- Side panel low on a small robot, between its right wheels. It carries what users plug in and switch, and a distance sensor.
- Datum: outer face, midway between the axles; x forward, z from the floor.
- Chassis plate: underside at z = 18, M3 screws from above at x = −107, 0 and 104, 11.5 mm inboard; its edge stops 3.5 mm inboard.
- Sensor: two 16 mm cans at x = 55 and 81, z = 33; M2 screws at (47.5, 25) and (88.5, 41).
- Charge sockets at z = 33: M12 at x = −94, M16 at x = −70. Snap-in switch, 19 x 12.7 mm, at (−36, 33).
- One M3 screw at (8, 39) holds the body shell, which must be free to settle 2 mm up or down.
- Room: tyres reach x = −130 and 118; wheel arches above z = 55 at the rear and 49 at the front; nothing below z = 15.
- Plugs are pushed in by hand. 20 a year.

A row of openings in a thin upright wall, with a foot to screw down, is a laser-cut sheet with one bend. I use 1.5 mm 5052-H32, which bends to an inner radius of one thickness, and paint it.

The foot is 18 mm wide and lies under the chassis plate, where the screws from above reach it. There is no room for loose nuts below, so the foot has 4.2 mm holes for clinched M3 nuts. These hang only to z = 15.

The shell's screw gets an upright slot of 7 x 3.4 mm: 2 mm of travel each way for an M3 screw, but hardly any fore and aft. Sockets and switch have 0.2 mm of play, the sensor's cans 0.5 mm. The panel runs from x = −127 to 113, at least 3 mm short of each tyre. Its top slopes from 53 mm at the rear to 47 mm at the front, 2 mm under the arches.

CAD program (build123d, mm):

```python
"""Right sill. Places along it are first given with x to the rear; RIGHT_SILL turns their signs, so that the panel is built with x forward."""

from build123d import *

PLATE_Z = 18
SILL_T = 1.5
SILL_FROM = -113
SILL_TO = 127
SILL_TOPS = (47, 53)
SILL_SCREW_X, SILL_SCREW_Z = -8, 39  # the screw that holds the body shell
SHELL_FLOAT = 2  # how far the body shell may settle up or down


def outline(points):
    """A face through corners (x, y) or (x, y, radius)."""
    face = Face(Wire.make_polygon([p[:2] for p in points]))
    for p in points:
        if len(p) > 2:
            face = face.fillet_2d(p[2], [face.vertices().sort_by_distance((*p[:2], 0))[0]])
    return face if face.normal_at().Z > 0 else -face


CLEAR = {2: 2.4, 2.5: 2.9, 3: 3.4, 4: 4.8, 5: 5.5}  # clearance holes
CLINCH_HOLE = 4.2


def across(corners, y):
    """A shape of corners (x, z), carried across the car from -y to y."""
    return Solid.extrude(Plane.XZ.offset(-y) * outline(corners), (0, -2 * y, 0))


PANEL_Z, PANEL_FOOT, PANEL_SCREW_IN = PLATE_Z - SILL_T, 18, 11.5  # the panels' feet lie under the plate
SILL_FEET = (-104, 0, 107)


def add_holes(d, points):
    with Locations(*points):
        Cylinder(d / 2, 20, mode=Mode.SUBTRACT)


PANEL_MID_Z = 33
SONAR_X = -68
SONAR_CANS = 26
SONAR_CAN_D = 16
SONAR_HOLES = [(-20.5, -8), (20.5, 8)]
SWITCH_X, SWITCH_W, SWITCH_H = 36, 19, 12.7
DRIVE_CHARGE, COMPUTER_CHARGE = (94, 12, 4), (70, 16, 8)  # x, thread and poles


def sonar_holes(x):
    return [*[(x + s * SONAR_CANS / 2, PANEL_MID_Z, SONAR_CAN_D + 0.5) for s in (-1, 1)], *[(x + a, PANEL_MID_Z + b, CLEAR[2]) for a, b in SONAR_HOLES]]


RIGHT_SILL = (-SILL_TO, -SILL_FROM, SILL_TOPS[::-1], [*sonar_holes(-SONAR_X), *[(-x, PANEL_MID_Z, d + 0.2) for x, d, _ in (DRIVE_CHARGE, COMPUTER_CHARGE)]],
              [(-SWITCH_X, PANEL_MID_Z, SWITCH_W + 0.2, SWITCH_H + 0.2)], [(-SILL_SCREW_X, SILL_SCREW_Z)], [-x for x in SILL_FEET])
PANEL_R, SILL_SLOT = 1.5, (3 + 2 * SHELL_FLOAT, CLEAR[3])


def bent_panel(x0, x1, tops, holes, openings, slots, feet):
    top = max(tops)
    with BuildPart() as panel:
        with BuildSketch(Plane.YZ.offset(x0)):
            add(outline([(0, PANEL_Z, 2 * SILL_T), (PANEL_FOOT, PANEL_Z), (PANEL_FOOT, PLATE_Z), (SILL_T, PLATE_Z, SILL_T), (SILL_T, top), (0, top)]))
        extrude(amount=x1 - x0)
        add(across([(x0, 0), (x1, 0), (x1, tops[1], PANEL_R), (x0, tops[0], PANEL_R)], PANEL_FOOT), mode=Mode.INTERSECT)
        with BuildSketch(Plane.XZ):
            for x, z, d in holes:
                with Locations((x, z)):
                    Circle(d / 2)
            for x, z, w, h in openings:
                with Locations((x, z)):
                    RectangleRounded(w, h, 0.3)
            for x, z in slots:
                with Locations((x, z)):
                    SlotOverall(*SILL_SLOT, rotation=90)
        extrude(amount=-SILL_T, mode=Mode.SUBTRACT)
        add_holes(CLINCH_HOLE, [(x, PANEL_SCREW_IN, PANEL_Z) for x in feet])
    return panel.part


result = bent_panel(*RIGHT_SILL)
```
